The robot's ball head, 250 mm across, sits over a round opening in the shoulders. I need the piece that closes the space below it against dust and crumbs, and keeps the opening centred on the neck to about half a millimetre.

Heights are from the table, on the neck's axis. The ball's centre is at 440. The opening is 128 mm across in a 3 mm ABS shell, whose outside runs through radius 92 at 318 and radius 62 at 331. The neck's fixed bearing housing is 52 mm across and reaches up to 305. A servo beside it reaches 293.

The shell, with your piece in it, is lowered over the housing, and its final height varies a little. Keep 2 mm from the ball. Side pushes on the shell are the only load. 150 a year.

The piece has to be fixed to the shell but free in height on the housing, so I make a dish with a sleeve in its floor. The sleeve is 52.6 mm inside and 8 mm high: 0.3 mm of play all round centres the opening, and the shell can settle where it likes. A chamfer below leads it onto the housing.

The floor starts at 296, which clears the servo by 3 mm. From there the wall leans out at 45 degrees, so it prints on its floor without support. At the top, a spigot 127.6 mm across stands in the opening up to 329, about 2 mm from the ball. Outside it, a 5 mm land follows the shell's inner face with 0.2 mm left for adhesive. I print it in ABS, which bonds well to the ABS shell. Floor and spigot are 2 mm thick, enough for a part that carries no weight.

The part in CadQuery (millimetres):

```python
"""Collar. The dish under the ball. Its spigot sits in the socket and its sleeve slides on the bearing housing, so it centres the socket and leaves the shell's height free. z = 0 is the underside of the floor, 296 above the table."""

import cadquery as cq

BELL = [(159, -10), (164, 45), (161, 110), (147, 185), (126, 252), (107, 300), (92, 318), (62, 331), (30, 333)]  # radius, height
SOCKET_R = 64
BODY_WALL = 3
GLUE = 0.2
COLLAR_Z, COLLAR_R, COLLAR_T, COLLAR_SLEEVE, COLLAR_PLAY, COLLAR_LAND, COLLAR_SPIGOT_Z = 296, 44, 2, 8, 0.6, 5, 329
HOUSING_D = 52
LEAD_IN = 0.5


def bell(inset):
    """The shell's round form, inset from its outer face."""
    line = cq.Edge.makeSpline([cq.Vector(*p) for p in BELL])
    points = []
    for k in range(25):
        p, t = line.positionAt(k / 24), line.tangentAt(k / 24)
        points.append((p.x - t.y * inset, p.y + t.x * inset))
    return (
        cq.Workplane("YZ")
        .moveTo(*points[0])
        .spline(points[1:], includeCurrent=True)
        .lineTo(0, points[-1][1] + 3)  # closes both ends with cones, clear of this part
        .lineTo(0, points[0][1] - 14)
        .close()
        .revolve(360, (0, 0, 0), (0, 1, 0))
    )


hole, spigot, rim, top = (HOUSING_D + COLLAR_PLAY) / 2, SOCKET_R - GLUE, SOCKET_R + COLLAR_LAND, COLLAR_SPIGOT_Z - COLLAR_Z
inside = spigot - COLLAR_T

dish = (
    cq.Workplane("XZ")
    .polyline([(hole + 1.5, 0), (COLLAR_R, 0), (rim, rim - COLLAR_R), (rim, top), (inside, top), (inside, inside - COLLAR_R + COLLAR_T + 1), (COLLAR_R - 1, COLLAR_T),
               (hole + 3, COLLAR_T), (hole + 3, COLLAR_SLEEVE), (hole, COLLAR_SLEEVE), (hole, 1.5)])
    .close()
    .revolve(360, (0, 0, 0), (0, 1, 0))
    .intersect(bell(BODY_WALL + GLUE).translate((0, 0, -COLLAR_Z)))
)
spigot_ring = (
    cq.Workplane("XZ")
    .polyline([(inside, top - 4), (spigot, top - 4), (spigot, top - LEAD_IN), (spigot - LEAD_IN, top), (inside, top)])
    .close()
    .revolve(360, (0, 0, 0), (0, 1, 0))
)

result = dish.union(spigot_ring)
```
